When our floor robot bumps something, a rubber pressure edge on its thin plastic nose cover is hit first. The cover can't take that push, so a piece behind it must pass it to the frame.

All sizes are in mm from the floor, the centreline and the base plate's front edge (x forward):
- Steel catch bar to fix to: front face at x 1.3, 280 wide, from z 174 down to z 158 in the middle.
- Nose cover: inner face at x 7.0, 220 wide. Below z 63 it slopes inward.
- Pressure edge: z 66 to 80, across the whole cover.
- The edge's 4 mm lead comes through the cover at y 70, z 73, and runs on to the rear.

The drives can push with 1,400 N at the edge. It is wet down there. Yearly need: 300.

The push lands at z 73 and the support ends at z 158, so the plate is a cantilever of 85 mm. At 200 mm wide and 4.76 mm thick it sees 1,400 x 85 / 755 = 158 MPa, which S235 carries. A 3 mm plate would see nearly 400 MPa and fold. The thickness also suits the 5.7 mm between bar and cover: 0.9 mm remains, so the cover flexes only that far before it bears on steel.

It is a flat laser-cut rectangle, welded to the bar. It ends at z 64, below the pressure edge but above the cover's slope. A 12 mm slot, open at the bottom and reaching z 81, lets the lead pass, and it lies where the bending is small. The corners are rounded by 5 mm, and the plate is powder coated after welding.

The model, in build123d:

```python
"""Nose plate. Backs the nose cover and its safety edge, so that a bump goes into the frame.

x = 0 is the plate's back, which lies on the catch bar at the brief's x 1.3; y and z are the brief's."""

from build123d import *

TRIM_R = 3.5  # corner radius where none is given; this plate's is 5
NOSE_LEAD_Y = 70
PLATE = 4.76
BASE_Z = 174
NOSE_PLATE = (200, 64)
FRONT = Plane.YZ
TOP = Plane.XY


def corners(u0, v0, u1, v1):
    return [(u0, v0), (u1, v0), (u1, v1), (u0, v1)]


def rounded(outline, r=TRIM_R):
    face = Face(Wire.make_polygon(outline))
    face = face if face.normal_at().Z > 0 else Face(Wire.make_polygon(outline[::-1]))
    return face.fillet_2d(r, face.vertices()) if r else face


def oval(plane, at, length, width, angle=0):
    with BuildSketch(mode=Mode.PRIVATE) as sketch:
        SlotOverall(length, width)
    return plane * (Location((*at, 0), angle) * sketch.face())


width, low = NOSE_PLATE
with BuildPart() as plate:
    with BuildSketch(FRONT):
        add(rounded(corners(-width / 2, low, width / 2, BASE_Z), 5))
        add(oval(TOP, (NOSE_LEAD_Y, low), 34, 12, 90), mode=Mode.SUBTRACT)  # for the edge's lead
    extrude(amount=PLATE)

result = plate.part
```
